When 2,000 to 3,000 A flows in a breaker pole, a magnet round its heater must pull an armature and so trip the breaker at once. The heater is an upright copper strip, 11 mm wide and 3 thick, at about 110 °C, with a 3 mm rivet through it 14.5 mm above the panel and its own return leg 8 mm behind it; a bimetal blade 13 mm wide lies on its front. The armature, 20 mm wide and from 28 to 40 mm above the panel, has its near face 11.5 mm in front of the heater's rear face when tripped, and hangs from a trip bar whose axis is at 46 mm and which turns 6.2° further away when latched; 300,000 magnets a year are needed.

The heater's own current is the magnet's single turn, so the yoke is a U that wraps round it from behind and points its two legs at the armature. Low-carbon steel carries the field well and keeps little of it afterwards. The part is blanked and bent in one die, then zinc plated.

The U is 20 wide outside, like the armature, and 3 thick. That leaves 14 inside, 0.5 clear of the bimetal on each side. An inside bend radius of 1.5 leaves exactly 11 flat, so the heater lies against the back and not on the bends.

The legs end 2.3 short of the tripped armature, so it doesn't strike them before the latch has let go. Latched, the gap is about 3.6 at mid-height. 

A tail reaches down to the rivet that is already there, so the yoke needs no fixing of its own.

The model, in CadQuery:

```python
"""Yoke, drawn in its place in the breaker.

z is the height above the panel; y runs forward to the armature, with the heater's rear face at y = -45.
"""

import cadquery as cq

LOAD_T = 3
HEATER_Y = -42
HEATER_RIVET_Z = 14.5
YOKE_T = 3
MAGNET_W = 20
MAGNET_Z = 28
MAGNET_H = 12
MAGNET_GAP = 2.3
TRIP = (-35, 46)
PADDLE_T = 3


def block(width, back, front, radius):
    """A block as high as the magnet, with its two back corners rounded."""
    return (
        cq.Workplane("XY", origin=(0, back, MAGNET_Z))
        .box(width, front - back, MAGNET_H, centered=(True, False, False))
        .edges("|Z and <Y")
        .fillet(radius)
    )


back = HEATER_Y - LOAD_T - YOKE_T / 2
poles = TRIP[0] + PADDLE_T / 2 - MAGNET_GAP
yoke = block(MAGNET_W, back - YOKE_T / 2, poles, 1.5 * YOKE_T).cut(
    block(MAGNET_W - 2 * YOKE_T, back + YOKE_T / 2, poles, YOKE_T / 2)
)

# the tail that is riveted to the heater
tail = (
    cq.Workplane("XZ", origin=(0, back, HEATER_RIVET_Z))
    .moveTo(0, 8)
    .slot2D(16 + 9.2, 9.2, 90)
    .moveTo(0, 0)
    .circle(1.55)
    .extrude(YOKE_T / 2, both=True)
)

result = yoke.union(tail)
```
